A laser scanner looks down on a food belt from inside a dark hood. Design the hood's long side wall; the same piece, turned round, serves the other side. Heights are from the belt's top, lengths from the scanner's middle.

The wall screws to the conveyor's side plate, whose outer face is 157 mm from the belt's middle. It has M6 threads 30 mm below the belt, 360 mm ahead and behind. The scanner hangs from a cap at 705 mm. It is 80 mm wide and 300 mm long, reaches 134 mm down, and must see the whole 300 mm belt. End panels, whose lower edges are 105 mm above the belt, will be cut to your wall's ends and welded on.

The scanner weighs 1.9 kg. Water must run off outside. 40 walls a year.

The hood has to be wide at the belt and needs to be only as wide as the scanner at the top. One sheet does both with two shallow bends: an upright skirt on the conveyor, a flank that leans in by 11°, and an upright neck. Nothing on it is level, so water runs off.

Inside, the skirt is 157 mm from the middle, flat on the side plate. It reaches 48 mm below the belt, past two 7 mm holes for the M6 screws. The neck is 70 mm from the middle, which leaves 30 mm beside the scanner. The flank stays outside the scanner's view of the belt's edges.

Lengthwise it tapers from 840 mm at the skirt to 430 mm at the neck, enough for the screws below and the scanner above.

The load is slight, so 2 mm stainless 304 is enough; the bends stiffen it. Laser and brake suit 40 a year.

The part in CadQuery (millimetres):

```python
"""Hood side. Heights here count from the floor; the belt's top is at 950."""

import math

import cadquery as cq

SIDES = (1, -1)
BEND = 1.5  # inside bend radius, in thicknesses
SIDE_IN = 151
SIDE_T = 6
SIDE_OUT = SIDE_IN + SIDE_T
HOOD_T = 2
HOOD_SKIRT = 902
HOOD_EAVE = 1010
HOOD_NECK = 1450
HOOD_TOP = 1655
HOOD_LONG = 420
NECK_LONG = 215
NECK_HALF = 70
HOOD_BOLTS = [(s * 360, 920) for s in SIDES]

low, neck = SIDE_OUT + HOOD_T / 2, NECK_HALF + HOOD_T / 2
rise = cq.Vector(neck - low, 0, HOOD_NECK - HOOD_EAVE)
mitre = HOOD_T / 2 * math.tan(math.atan2(low - neck, HOOD_NECK - HOOD_EAVE) / 2)

# The corners of the two bends, on the inner and outer skins of the sheet
eave_in = (SIDE_OUT, HOOD_EAVE - mitre)
eave_out = (SIDE_OUT + HOOD_T, HOOD_EAVE + mitre)
neck_in = (NECK_HALF, HOOD_NECK - mitre)
neck_out = (NECK_HALF + HOOD_T, HOOD_NECK + mitre)

sheet = (
    cq.Workplane("XZ")
    .polyline([
        (SIDE_OUT, HOOD_SKIRT),
        (SIDE_OUT + HOOD_T, HOOD_SKIRT),
        eave_out,
        neck_out,
        (NECK_HALF + HOOD_T, HOOD_TOP),
        (NECK_HALF, HOOD_TOP),
        neck_in,
        eave_in,
    ])
    .close()
    .extrude(HOOD_LONG + 1, both=True)
)
for (x, z), r in [
    (eave_in, BEND * HOOD_T),
    (eave_out, (BEND + 1) * HOOD_T),
    (neck_in, (BEND + 1) * HOOD_T),
    (neck_out, BEND * HOOD_T),
]:
    sheet = sheet.edges("|Y").edges(cq.selectors.NearestToPointSelector((x, 0, z))).fillet(r)

# The outline, drawn square to the sloping flank
flank = cq.Plane(origin=(low, 0, HOOD_EAVE), xDir=(0, 1, 0), normal=(rise.z, 0, -rise.x))
edge = [
    (HOOD_LONG, -HOOD_LONG),
    (HOOD_LONG, 4),
    (NECK_LONG, rise.Length - 4),
    (NECK_LONG, 2 * rise.Length),
]
outline = (
    cq.Workplane(flank)
    .polyline(edge + [(-y, h) for y, h in reversed(edge)])
    .close()
    .extrude(SIDE_OUT, both=True)
)

bolts = cq.Workplane("YZ").pushPoints(HOOD_BOLTS).circle(7 / 2).extrude(2 * SIDE_OUT)

result = sheet.intersect(outline).cut(bolts)
```
